Fuses and contactors of a cargo robot sit behind its battery, above the rear castors. They need a floor, and the castors' swinging beam needs something to stop against. 300 a year.

Datum: robot centre; x aft, y right, in mm.
- The bay lies between uprights at x 280 and 392.5 and side webs at y ±215.
- Units on top, each held by four M4 screws (centre; spacing in x by y):
  - fuse holder and minus bar (303, ±86); 24 x 96
  - relay (303, 0); 24 x 48
  - fuse block (353, 30); 34 x 152
  - contactors (353, -94) and (353, 154); 40 x 68
- Two polyurethane buffers hang below on M8 studs 10 long, at (340, ±199). Each may push up with 3 kN.
- Spray from the castors must not reach the units.

The shelf fills its bay: a flat plate of 112.5 x 430 mm, laser cut from 5 mm S235. With no openings besides the screw holes it also shields the units from below.

The buffers set the thickness more than the units do. Their M8 studs get four turns of thread in 5 mm, and the 3 kN pushes the buffer against the plate, so the thread only holds it in place. The plate can be welded along all four edges, and each buffer stands 16 mm from a side web, so most of its push goes straight into that web.

The 24 holes for the units are tapped M4, since a nut underneath would be out of reach above the castors. All are tapped in a jig while the plate is still loose and flat.

The part in build123d (millimetres):

```python
"""Power shelf. It carries the fuses and contactors above the castors. x and y run from the robot's centre; z = 0 is the plate's top."""

from build123d import *

SIDES = (-1, 1)
WIDTH = 680
COVER = 2.5
PLATE = 5
WEB_Y = 215
BULKHEAD_X = 275
SIDE_Y = WIDTH / 2 - COVER - PLATE
BOSS_PLAY = 0.25
BUSH_WALL = 1.5
SHIM_T, SHIMS_A_SIDE = 1, 2  # DIN 988, at the swinging beam's pivot
BUFFER_STUD = (8, 10)
SWING_BUFFER_XY = (340, 199)
BOSS_IN = SHIMS_A_SIDE * SHIM_T + BOSS_PLAY + BUSH_WALL
BOSS_Y = WEB_Y + PLATE + BOSS_IN
BOSS_L = SIDE_Y - BOSS_IN - BOSS_Y
CHEEK_X = BULKHEAD_X + PLATE + BOSS_L + 2 * BOSS_IN  # the rear upright; the swinging beam's pivot boss, bushes and shims fit between the two
SHELF_X = (BULKHEAD_X + PLATE, CHEEK_X)
EAR = 12
SHELF_ROWS = (303, 353)
HOLDER = (40, 84, 30)
FUSE_XY = (SHELF_ROWS[0], -86)
BUS_XY = (SHELF_ROWS[0], 86)
PRECHARGE = (40, 36, 40)
PRECHARGE_XY = (SHELF_ROWS[0], 0)
FUSES = (50, 140, 30)
FUSES_XY = (SHELF_ROWS[1], 30)
CONTACTOR = (56, 56, 64)
CONTACTORS_XY = [(SHELF_ROWS[1], y) for y in (-94, 154)]


def grid(x, y, size):
    return [(x + a * size[0] / 2, y + b * size[1] / 2) for a in SIDES for b in SIDES]


def ears(xy, size):
    """The four screws of a boxed unit."""
    return grid(*xy, (size[0] - 16, size[1] + EAR))


SHELF_UNITS_XY = [p for xy, size in [(FUSE_XY, HOLDER), (BUS_XY, HOLDER), (PRECHARGE_XY, PRECHARGE), (FUSES_XY, FUSES), *((xy, CONTACTOR) for xy in CONTACTORS_XY)] for p in ears(xy, size)]

with BuildPart() as shelf:
    with BuildSketch():
        with Locations((sum(SHELF_X) / 2, 0)):
            Rectangle(SHELF_X[1] - SHELF_X[0], 2 * WEB_Y)
    extrude(amount=-PLATE)
    with Locations(*SHELF_UNITS_XY):
        Hole(4 / 2)
    with Locations(*[(SWING_BUFFER_XY[0], s * SWING_BUFFER_XY[1]) for s in SIDES]):
        Hole(BUFFER_STUD[0] / 2)

result = shelf.part
```
